- What it does: guides the vertical slide of a small gantry robot, four to a slide, without lubricant.
- Tracks: two square aluminium bars, 5.05 mm across after hard anodising, 30 mm apart between centres. Each is held by a neck on its inner rear corner.
- Seat: a round bore 9.5 mm across and 19 mm long, concentric with the bare track. The bore's front has a window, 3.7 mm across the track and 3.3 mm along it.
- Sideways, the pair of tracks may have 0.1 mm of play in all, since the tool hangs far below. Fore and aft, 0.2 mm is allowed.
- The spacing of the two tracks varies a little from one extrusion to the next. Each liner's housing can be shifted 0.25 mm either way on its screws, and is set to the tracks before they are tightened.
- Load: about 20 N sideways on one liner; speed up to 500 mm/s.
- Dusty, 10 to 35 °C. 2,000 a year.

Two tracks guided on all their flanks would bind whenever their spacing varied. So only the outer flank of each track guides, and the inner one runs clear. That alone is not enough: a pair spaced more than 0.1 mm too wide would still jam between the outer flanks, and a narrow pair would have too much play. So the housings are shifted to suit each slide until 0.1 mm of side play is left, and then screwed tight.

The square hole is therefore 5.25 mm wide but set 0.05 mm inward. On the coated track this leaves 0.05 mm at the outer flank and 0.15 mm at the inner. The pair has 0.1 mm of side play in all. Fore and aft the play is 0.2 mm.

Acetal runs dry on the anodised surface. At 20 N on a 5 x 19 mm flank the pressure is 0.2 MPa. It is moulded on a parallel core pin, so the flanks bear over the whole length.

The outside is round to fit the bore, with 1 mm of wall left at the square's corners. The inner rear quarter is open for the track's neck. A 3 mm lug snaps into the window and keeps the liner from sliding out.

The model, in FreeCAD:

```python
"""Z liner."""

import math

import FreeCAD as App
import Part
from FreeCAD import Vector

LINER_PLAY = 0.25  # on the bare track, with room for its hard anodising
Z_SIDE_PLAY = 0.15  # across the outer flanks of the bare Z tracks; 0.1 is left on the coated ones, and the housings are set to that before they are screwed tight
LUG_W = 3
LUG_H = 0.6
LINER_MOUTH = 0.2

# Sizes of a bearing housing, measured from the middle of its track.
length = 19
bore = 9.5
Z_TRACK_W = 5

radius = bore / 2
mid = (Z_SIDE_PLAY - LINER_PLAY) / 2  # the outer flank guides, the inner one runs clear
half = (Z_TRACK_W + LINER_PLAY) / 2
reach = math.sqrt(radius**2 - LINER_MOUTH**2)
z0 = -length / 2

# open toward the rail's neck
inside = Part.makePolygon([
    Vector(-reach, LINER_MOUTH, z0),
    Vector(mid - half, LINER_MOUTH, z0),
    Vector(mid - half, half, z0),
    Vector(mid + half, half, z0),
    Vector(mid + half, -half, z0),
    Vector(LINER_MOUTH, -half, z0),
    Vector(LINER_MOUTH, -reach, z0),
])
outside = Part.Arc(
    Vector(LINER_MOUTH, -reach, z0),
    Vector(radius * math.sqrt(0.5), radius * math.sqrt(0.5), z0),
    Vector(-reach, LINER_MOUTH, z0),
).toShape()
profile = Part.Face(Part.Wire(inside.Edges + [outside]))
liner = profile.extrude(Vector(0, 0, length))

lug = Part.makeBox(LUG_W, LUG_H + 0.5, LUG_W, Vector(-LUG_W / 2, radius - 0.5, -LUG_W / 2))
top_edges = [
    e for e in lug.Edges
    if abs(e.CenterOfMass.x) < 1e-4 and abs(e.CenterOfMass.y - radius - LUG_H) < 1e-4
]
lug = lug.makeChamfer(0.3, top_edges)

result = liner.fuse(lug).removeSplitter()
Part.show(result)
```
